This link joins the shoulder reducer (J2) of a welding robot to its elbow reducer (J3). The axes are parallel, 590 mm apart, and both output faces lie in one plane, the datum.

- J2 output: 134 mm across, twelve M10 on a 112 mm circle, peak 1,480 N m.
- J3 output: 100 mm across, eight M8 on an 80 mm circle, peak 412 N m.
- Each has an 8 mm dowel on its screw circle, midway between two screws.
- Stops strike a round dog, 32 mm across, 119 mm from J2 and 7° behind the centreline, and a 20 mm wide one 102 mm from J3, 17° in front of it. Both reach 31 mm past the datum, towards the reducers.
- A rubber pad, 24 x 28 mm and 10 thick, is bonded to each flank of the J3 dog.
- Each output is open at its centre, 37 mm across at J2 and 32 at J3, and a 50 x 3 mm O-ring in its face seals against the link.
- A 5 mm pin sets each joint's zero: J2's enters the middle of the round dog, J3's a hole 79.5 mm in front of J3 and 4 mm below it.
- On the outer wall, three clamps with M5 screws hold the welding cable and the gas hose, 14 mm behind the centreline and 130, 290 and 460 mm above J2. An M5 screw beside the J2 axis takes the earth lead from the shoulder.

A 21 mm conduit runs up the link, shielded from spatter, in near J2 and out near J3. Both reducers are greased through their centres from outside. 500 a year.

A hollow box suits both jobs: it is stiff, and it shields the conduit. At 500 a year I sand-cast it in ductile iron round one long core, then mill it from both sides.

The link is 176 mm wide at J2, 140 at J3 and 112 at the waist, with 9 mm walls. Even the full J2 peak at the waist gives only about 1,480,000 / 65,000 = 23 MPa. The outer wall opens near each end for the conduit.

Each output enters a 3 mm deep pilot, and screws clamp it from outside. At J2 friction holds 12 × 27 kN × 0.15 × 56 mm = 2,720 N m. The pilot centres the link, so each dowel gets a radial slot, 8 x 10 mm, and only clocks it. The stop dogs are cast on. A tapped hole on each axis takes grease and a plug.

The part in FreeCAD (millimetres):

```python
"""Lower arm. J2's axis is x, and J3 lies up z. The datum is the plane x = -75; the reducers lie on its +x side, and the front is -y."""

import FreeCAD as App
import Part
from FreeCAD import Vector
from math import acos, atan2, cos, hypot, pi, radians, sin, tan

X = Vector(1, 0, 0)


def ring(circle, count, first=0, centre=(0, 0)):
    turns = [radians(first + 360 * k / count) for k in range(count)]
    return [(centre[0] + circle / 2 * cos(t), centre[1] + circle / 2 * sin(t)) for t in turns]


def rounded(u0, u1, v0, v1, r):
    return [(u0 + r, v0 + r, r), (u1 - r, v0 + r, r), (u1 - r, v1 - r, r), (u0 + r, v1 - r, r)]


def swung(spots, angle, centre=(0, 0)):
    """Spots or circles, turned about their origin and moved to the centre."""
    c, s = cos(radians(angle)), sin(radians(angle))
    return [(centre[0] + u * c - v * s, centre[1] + u * s + v * c, *more) for u, v, *more in spots]


LEAD_IN = 0.5
H7 = 0.02  # mid-tolerance of a reducer's seat
STOCK = 3  # on most cast faces that are machined
DRAFT = 1.2
DRILL_POINT = 140
PITCH = {5: 0.8}
CLEAR = {8: 9, 10: 11}
DOWEL_FLOAT = 1  # a dowel's room each way along its slot
GAUGE = 5  # the key or pin that enters both links of a joint at its zero
ARM = 590  # J2 to J3
# output diameter, bolt circle, screw and screw count
J2_UNIT = (134, 112, 10, 12)  # RV-80N gearing in a short case, built to order
J3_UNIT = (100, 80, 8, 8)  # RV-20E gearing in a short case, built to order
ARM_X = -72
OUTPUT_X = -75
DOG_X = -44
J2_DOG_R, J2_DOG_ANGLE, J2_DOG_D = 119, 83, 32
J2_DOG = swung([(J2_DOG_R, 0)], J2_DOG_ANGLE)[0]
ARM_SIDE = [(0, 0, 88), (2060, 345, -2000), (0, ARM, 70), (-1452, 345, -1400)]
ARM_INNER, ARM_CREASE, ARM_OUTER, ARM_BEVEL = -73, -114, -142, 26
ARM_WALL, HUB_X, MOUTH_X = 9, -95, -101
ARM_WINDOWS = [rounded(-50, 50, 45, 75, 6), rounded(-36, 36, ARM - 75, ARM - 20, 14)]  # the outer wall ends blunt at both mouths
ARM_ISLAND = 24  # stays as cast round each grease hole
ARM_SEATS = [(0, 170, J2_UNIT), (ARM, 134, J3_UNIT)]  # z, pad diameter, reducer
J3_DOG_R, J3_DOG_ANGLE, J3_DOG_HALF = 102, 253, 10
J3_ZERO = (-79.5, -4)  # from J3
J3_ZERO_X = -59


def corners(circles, inset=0):
    """The arcs of an outline, each as start, middle and end."""
    circles = [(u, v, r - inset) for u, v, r in circles]
    normals = [atan2(b[1] - a[1], b[0] - a[0]) - acos((a[2] - b[2]) / hypot(b[0] - a[0], b[1] - a[1])) for a, b in zip(circles, circles[1:] + circles[:1])]
    arcs = []
    for (u, v, r), come, go in zip(circles, normals[-1:] + normals[:-1], normals):
        turn = (go - come) % (2 * pi) - (2 * pi if r < 0 else 0)
        arcs.append([(u + r * cos(come + turn * f), v + r * sin(come + turn * f)) for f in (0, 0.5, 1)])
    return arcs


def outline(level, circles, inset=0):
    """A wire of arcs and their tangents in the plane x = level."""
    arcs = [[Vector(level, *p) for p in arc] for arc in corners(circles, inset)]
    edges = []
    for arc, after in zip(arcs, arcs[1:] + arcs[:1]):
        edges.append(Part.Arc(*arc).toShape())
        edges.append(Part.LineSegment(arc[2], after[0]).toShape())
    return Part.Wire(edges)


def polygon(points):
    return Part.Face(Part.makePolygon(points + points[:1]))


def wedge(points, start, end):
    """A prism along y through points in x and z."""
    return polygon([Vector(x, start, z) for x, z in points]).extrude(Vector(0, end - start, 0))


def edges_at(shape, level):
    return [e for e in shape.Edges if abs(e.CenterOfMass.x - level) < 0.01]


def tapered(circles, levels, edges=(0, 0)):
    """A loft through an outline at each (level, inset), with a radius on its first and last edge."""
    body = Part.makeLoft([outline(level, circles, inset) for level, inset in levels], True, True)
    for (level, _), radius in zip((levels[0], levels[-1]), edges):
        if radius:
            body = body.makeFillet(radius, edges_at(body, level))
    return body


def turned(profile, way, level, spot):
    """A body of revolution about x; the profile's points are diameter and height above the level, way being 1 or -1."""
    u, v = spot
    section = polygon([Vector(level + way * h, u + d / 2, v) for d, h in profile])
    return section.revolve(Vector(level, u, v), X, 360)


def drill(way, level, spots, d, depth, kind="clear", blind=False, head=()):
    """Tools for a hole pattern; head is a counterbore's diameter and height above the level."""
    if head:
        profile = [(0, head[1]), (head[0], head[1]), (head[0], 0), (d, 0)]
    else:
        profile = [(0, 0.3), (d, 0.3)]
    if blind:
        # how deep the drill's full diameter goes
        core, deep = (d - PITCH[d], depth + 2 * PITCH[d]) if kind == "tap" else (d - 0.2, depth + 1)
        profile += [(d, -depth), (core, -depth), (core, -deep), (0, -deep - core / 2 / tan(radians(DRILL_POINT / 2)))]
    else:
        profile += [(d, -depth - 0.3), (0, -depth - 0.3)]
    return [turned(profile, way, level, spot) for spot in spots]


def dowel_slot(level, circle, angle, d, depth, centre=(0, 0)):
    """It points at the pilot or dowel that centres the piece, and is H7 across, so that its own dowel only clocks it."""
    ends = swung([(circle / 2 + side * DOWEL_FLOAT, 0, d / 2) for side in (-1, 1)], angle, centre)
    return Part.Face(outline(level, ends)).extrude(Vector(-depth, 0, 0))


def lower_arm_skin():
    skin = tapered(ARM_SIDE, [(ARM_INNER, 0), (ARM_CREASE, 1.2), (ARM_OUTER, ARM_BEVEL)], (0, 12))
    skin = skin.makeFillet(12, edges_at(skin, ARM_CREASE))
    skin = skin.cut(wedge([(MOUTH_X, -100), (MOUTH_X, 24), (ARM_OUTER - 1, 82), (ARM_OUTER - 1, -100)], -100, 100))  # the harness enters here
    skin = skin.cut(wedge([(MOUTH_X, ARM + 80), (MOUTH_X, ARM + 20), (ARM_OUTER - 1, ARM - 85), (ARM_OUTER - 1, ARM + 80)], -100, 100))  # and leaves here
    added = [Part.makeCone(d / 2 - 2, d / 2 - 3, STOCK + 2, Vector(ARM_X - 2, 0, z), X) for z, d, unit in ARM_SEATS]

    height = DOG_X - (ARM_INNER - 1)
    dog = Part.makeCone(J2_DOG_D / 2 + 1, J2_DOG_D / 2, height, Vector(ARM_INNER - 1, *J2_DOG), X)  # J2 stop dog
    added.append(dog.makeFillet(1, edges_at(dog, DOG_X)))
    dog = swung(rounded(J3_DOG_R - 16, J3_DOG_R + 38, -J3_DOG_HALF, J3_DOG_HALF, 2), J3_DOG_ANGLE, (0, ARM))
    added.append(tapered(dog, [(ARM_INNER - 1, 0), (DOG_X, height * tan(radians(DRAFT)))]))  # J3 stop dog
    added.append(tapered(rounded(-85, -74, ARM - 14, ARM + 6, 3), [(ARM_INNER, 0), (J3_ZERO_X, 0.6)]))  # J3 mastering lug
    added.append(tapered(rounded(-85.5, -64, ARM - 14.5, ARM + 6.5, 3), [(ARM_INNER, 0), (ARM_INNER - 8, 0.4)]))
    for body in added:
        skin = skin.fuse(body).removeSplitter()
    return skin


def lower_arm_rooms():
    rooms = tapered(ARM_SIDE, [(ARM_INNER - ARM_WALL, ARM_WALL), (ARM_CREASE + 4, ARM_WALL + 1), (ARM_OUTER + ARM_WALL, ARM_BEVEL + 4)], (7, 6))
    for window in ARM_WINDOWS:
        rooms = rooms.fuse(tapered(window, [(ARM_OUTER + 22, 0), (ARM_OUTER, 1)]))
    for z, d in ((0, 176), (ARM, 140)):
        rooms = rooms.cut(Part.makeCone(d / 2 + 15, d / 2 - 5, ARM_X - HUB_X, Vector(ARM_X, 0, z), Vector(-1, 0, 0)))
    return rooms


arm = lower_arm_skin().cut(lower_arm_rooms())

for z, d, (output_d, circle, screw, count) in ARM_SEATS:
    fit = output_d + H7
    arm = arm.cut(turned([(0, 4.1), (d, 4.1), (d, 0), (fit + 2 * LEAD_IN, 0), (fit, -LEAD_IN), (fit, OUTPUT_X - ARM_X), (0, OUTPUT_X - ARM_X)], 1, ARM_X, (0, z)))
    arm = arm.fuse(Part.makeCylinder(ARM_ISLAND / 2, ARM_INNER - (OUTPUT_X - 1), Vector(OUTPUT_X - 1, 0, z), X))

holes = []
for (z, pad, (output_d, circle, screw, count)), head in zip(ARM_SEATS, (18, 15)):
    holes += drill(-1, HUB_X + screw, ring(circle, count, 0, (0, z)), CLEAR[screw], 20 - screw, head=(head, screw + 1))
    holes.append(dowel_slot(OUTPUT_X, circle, -180 / count, 8, 10, (0, z)))
holes += drill(-1, HUB_X, [(0, 0), (0, ARM)], 10, ARM_INNER - HUB_X, "tap")  # grease
holes += drill(-1, ARM_OUTER, [(14, 130), (14, 290), (14, 460)], 5, ARM_WALL, "tap")  # clamps
holes += drill(1, DOG_X, [J2_DOG], GAUGE, 10, "ream", True)
holes += drill(1, J3_ZERO_X, swung([J3_ZERO], 0, (0, ARM)), GAUGE, 22, "ream")
holes += drill(-1, HUB_X + 1, [(24, -8)], 5, 11.5, "tap", True, (12, 2))  # bond
for hole in holes:
    arm = arm.cut(hole)

result = arm.removeSplitter()
Part.show(result)
```
